On a short circuit, a magnet's plunger must reach through its hollow core and strike a trip lever. This part carries the blow. Distances are along the axis from the core's outer face.
- The core has a 1.7 mm bore, 6 mm long.
- The plunger lies behind it, with a blind bore 2.6 mm wide and 6 mm deep. At rest the bottom is 15.7 mm from the datum; it advances 3.7 mm. A pocket in the middle of the bottom, 1.5 mm wide and 0.6 mm deep, leaves room for a gate mark.
- A return spring, 1.9 mm inside and 2.4 mm outside, stands between core and plunger. It must press on this part and so keep it in the plunger's bore.
- The lever waits about 1.5 mm in front of the datum and should be reached early in the stroke.
- The plunger pushes with up to 25 N (estimate, iron saturated).
- It must not carry flux across the gap between core and plunger.
- Make 1,000,000 a year, for −25 to +60 °C.

A steel rod would bridge the magnetic gap and weaken the pull, so this one is plastic. Glass-filled PBT is strong and stiff enough for so thin a rod: 25 N on 1.77 mm² is 14 MPa, and even with no guidance from the core, its 16.9 mm would buckle only at about 43 N (pinned ends, 5 GPa at 60 °C).

The shank is 1.5 mm thick. It has 0.2 mm of play in the core and passes through the spring with 0.4 mm.

The head is 2.5 mm across and 1.6 mm long, and fits the plunger's bore with 0.1 mm. The spring stands on its shoulder, which presses the rod to the bottom of the bore, so rod and plunger return together without glue or a press fit.

With a length of 16.9 mm the tip stands 1.2 mm out of the core. It meets the lever after about 0.3 mm, and over 3 mm of the stroke is left to turn it.

The rod is moulded lying in the parting face and gated in the middle of the head's end, where the plunger's pocket clears the mark. The tip that strikes the lever thus stays free of a gate mark.

The model, in FreeCAD:

```python
"""Push rod.

It stands along z with its tip at z = 0, which is 1.2 mm in front of the core's outer face, and its head at the top.
FRONT and ROD_TIP are places on the axis, counted from a plane 1 mm in front of that face.
"""

import FreeCAD as App
import Part
from FreeCAD import Vector

PLAY = 0.1
FRONT = 1
YOKE_T = 1
CORE_L = 5
PLUNGER_BORE = 2.6
PLUNGER_DEPTH = 6
STROKE = 3.7
ROD_D = 1.5
ROD_HEAD = 1.6
ROD_TIP = -0.2
CORE_END = FRONT + YOKE_T + CORE_L


def revolved(profile):
    points = [Vector(x, 0, z) for x, z in profile]
    face = Part.Face(Part.makePolygon(points + points[:1]))
    return face.revolve(Vector(0, 0, 0), Vector(0, 0, 1), 360)


rod, head, length = ROD_D / 2, (PLUNGER_BORE - PLAY) / 2, CORE_END + STROKE + PLUNGER_DEPTH - ROD_TIP

result = revolved([(0, 0), (rod, 0), (rod, length - ROD_HEAD), (head, length - ROD_HEAD), (head, length - PLAY), (head - PLAY, length), (0, length)])
Part.show(result)
```
